Each of a packer's two belt drives returns over an idler wheel in a fork, which two screws pull to tension the belt. Design the cross-piece of that fork.
- Two cheeks, 10 mm thick and 50 mm wide, stand with their inner faces 80 mm apart; the cross-piece joins them.
- The wheel's axle lies 52 mm from the cross-piece's near face. The wheel's rim is 87 mm across.
- Two M10 tension screws, 28 mm apart and centred between the cheeks, come from a fixed plate beyond.
- Each of the belt's two strands pulls the fork with up to 3,500 N; the screws share the 7,000 N.
- 80 a year, two per machine.

Two screws pull near the middle and the cheeks hold the ends, so this is a short beam. S235 welds readily to the cheeks, and a laser-cut blank needs only drilling and tapping.

The block is 50 × 80 mm, filling the gap and matching the cheeks' width, so it also sets their spacing while they are welded. It is 20 mm thick. Each screw carries 3,500 N at 26 mm from a cheek, a moment of 91 N m; through a tapped hole the section is 40 × 20 mm, and the stress is 34 N/mm². Thickness is really set by the thread: M10 right through gives up to two diameters of engagement and leaves length for adjustment. The wheel's rim stays 8.5 mm clear of the near face.

The model, in OpenSCAD:

```openscad
// Fork bridge.

$fn = 96;

FORK_GAP = 80;
FORK_W = 50;
TENSION_SPAN = 28;
PLATE_T = 20;
HOLE_D = 10;
eps = 0.01;

difference() {
    translate([-FORK_W / 2, -FORK_GAP / 2, 0])
        cube([FORK_W, FORK_GAP, PLATE_T]);

    for (y = [-TENSION_SPAN / 2, TENSION_SPAN / 2])
        translate([0, y, -eps])
            cylinder(d = HOLE_D, h = PLATE_T + 2 * eps);
}
```
